This wheel turns the propeller shaft of a toy quadcopter at up to 4,900 rpm, a sixth of the motor's speed. With its axis and the lower face of its teeth as datum, it meshes at 11.55 mm with a brass pinion of 11 teeth, module 0.3, 20°, shifted outward by 0.3 module, which stands from z = -0.3 to 2.9. It sits on the knurled end of a 1.97 mm steel shaft that ends at z = -1.2. A bronze bush ends at z = 2.9, and the propeller's pull of 0.3 N draws the wheel up against it. A guard surrounds it at a radius of 11.6 mm. Torque is 5 mN m at its peak and 12 mN m if the propeller is blocked. It runs dry, among dust and carpet fluff. Yearly need: 800,000.

A sixth of the speed from 11 teeth means 66, and the inward shift of 0.3 module matches the pinion's and keeps the centre distance. The tips reach 20.2 mm across, 1.5 mm inside the guard.

Acetal is moulded to size and runs dry on brass. Blocked, the teeth carry 12 / 9.9 = 1.2 N. On a face of 2 mm that is about 6 MPa at the root, little for acetal. The face stays inside the pinion's length while the shaft floats.

The hub is 4.4 mm across and runs from 2.2 mm below the datum to 2.5 mm above, where its end bears on the bush. Its bore is 0.08 mm under the shaft, so the plastic is pressed into the knurl. A closed end of 1 mm stops the shaft and sets its height. It also gives the mould a central gate, so the teeth fill evenly.

Between hub and rim the web is 1 mm thick, with five drop-shaped holes to save weight.

The model, in CadQuery:

```python
"""Main gear."""

import math
import cadquery as cq

WALL = 1
LEAD_IN = 0.3
MODULE = 0.3
GEAR_TEETH = 66
PRESSURE_ANGLE, SHIFT = 20, 0.3  # the pinion is shifted out and the wheel in
GEAR_BACKLASH = 0.06
GEAR_Z, GEAR_FACE, GEAR_WEB, GEAR_RIM_R = 17.6, 2, 1, 8.5
GEAR_HUB_D, GEAR_HUB_BELOW, GEAR_HUB_ABOVE, GEAR_TIGHT = 4.4, 2.2, 2.5, 0.08  # tight on the knurl's crests
GEAR_HOLES, GEAR_HOLE_D, GEAR_HOLE_R, GEAR_HOLE_TIP = 5, 4.2, 5.7, (3.6, 0.7)  # drops; the tip: its centre and radius
SHAFT_D = 1.97
SHAFT_Z = GEAR_Z - GEAR_HUB_BELOW + WALL


def drop(head, tail):
    """Two circles on the x axis, each (centre, radius), with their common tangents; the tail lies toward -x."""
    (x0, big), (x1, small) = head, tail
    cos = (big - small) / (x1 - x0)
    sin = math.sqrt(1 - cos * cos)
    a, b = (x0 + big * cos, big * sin), (x1 + small * cos, small * sin)
    return (
        cq.Workplane("XY")
        .moveTo(a[0], -a[1])
        .threePointArc((x0 + big, 0), a)
        .lineTo(*b)
        .threePointArc((x1 - small, 0), (b[0], -b[1]))
        .close()
    )


def toothed(teeth, shift, backlash):
    """Involute spur teeth, the first on +x."""
    alpha, pitch = math.radians(PRESSURE_ANGLE), MODULE * teeth / 2
    base, tip, root = pitch * math.cos(alpha), pitch + MODULE * (1 + shift), pitch - MODULE * (1.25 - shift)
    thick = MODULE * (math.pi / 2 + 2 * shift * math.tan(alpha)) - backlash
    half = (root + tip) / 2

    def flank(r, middle, side):
        roll = math.acos(base / r)
        turn = middle + side * (thick / (2 * pitch) + math.tan(alpha) - alpha - math.tan(roll) + roll)
        return r * math.cos(turn), r * math.sin(turn)

    wheel = cq.Workplane("XY")
    for k in range(teeth):
        middle = 2 * math.pi * k / teeth
        foot = flank(root, middle, -1)
        wheel = wheel.lineTo(*foot) if k else wheel.moveTo(*foot)
        wheel = (
            wheel.threePointArc(flank(half, middle, -1), flank(tip, middle, -1))
            .lineTo(*flank(tip, middle, 1))
            .threePointArc(flank(half, middle, 1), flank(root, middle, 1))
        )
    return wheel.close()


def make_main_gear():
    """Teeth from z = 0 up; the bore is closed below, so the shaft has a stop."""
    hub = GEAR_HUB_D / 2
    gear = toothed(GEAR_TEETH, -SHIFT, GEAR_BACKLASH).extrude(GEAR_FACE)
    recess = (GEAR_FACE - GEAR_WEB) / 2
    for z in (0, GEAR_FACE - recess):
        gear = gear.cut(cq.Workplane("XY", origin=(0, 0, z)).circle(GEAR_RIM_R).extrude(recess))
    gear = gear.union(
        cq.Workplane("XZ")
        .polyline([
            (0, -GEAR_HUB_BELOW),
            (hub - 0.1, -GEAR_HUB_BELOW),
            (hub, recess),
            (hub, recess + GEAR_WEB),
            (hub - 0.05, GEAR_HUB_ABOVE),
            (0, GEAR_HUB_ABOVE),
        ])
        .close()
        .revolve(360, (0, 0, 0), (0, 1, 0))
    )
    gear = (
        gear.edges("%CIRCLE")
        .filter(lambda edge: any(abs(edge.Center().z - z) < 0.01 for z in (recess, recess + GEAR_WEB)))
        .fillet(GEAR_WEB / 4)
    )
    gear = (
        gear.faces(">Z")
        .workplane(origin=(0, 0, GEAR_HUB_ABOVE))
        .cskHole(SHAFT_D - GEAR_TIGHT, SHAFT_D + 2 * LEAD_IN, 90, GEAR_Z + GEAR_HUB_ABOVE - SHAFT_Z)
    )
    hole = drop((GEAR_HOLE_R, GEAR_HOLE_D / 2), GEAR_HOLE_TIP).extrude(GEAR_FACE)
    for k in range(GEAR_HOLES):
        gear = gear.cut(hole.rotate((0, 0, 0), (0, 0, 1), 360 * k / GEAR_HOLES))
    return gear


result = make_main_gear()
```
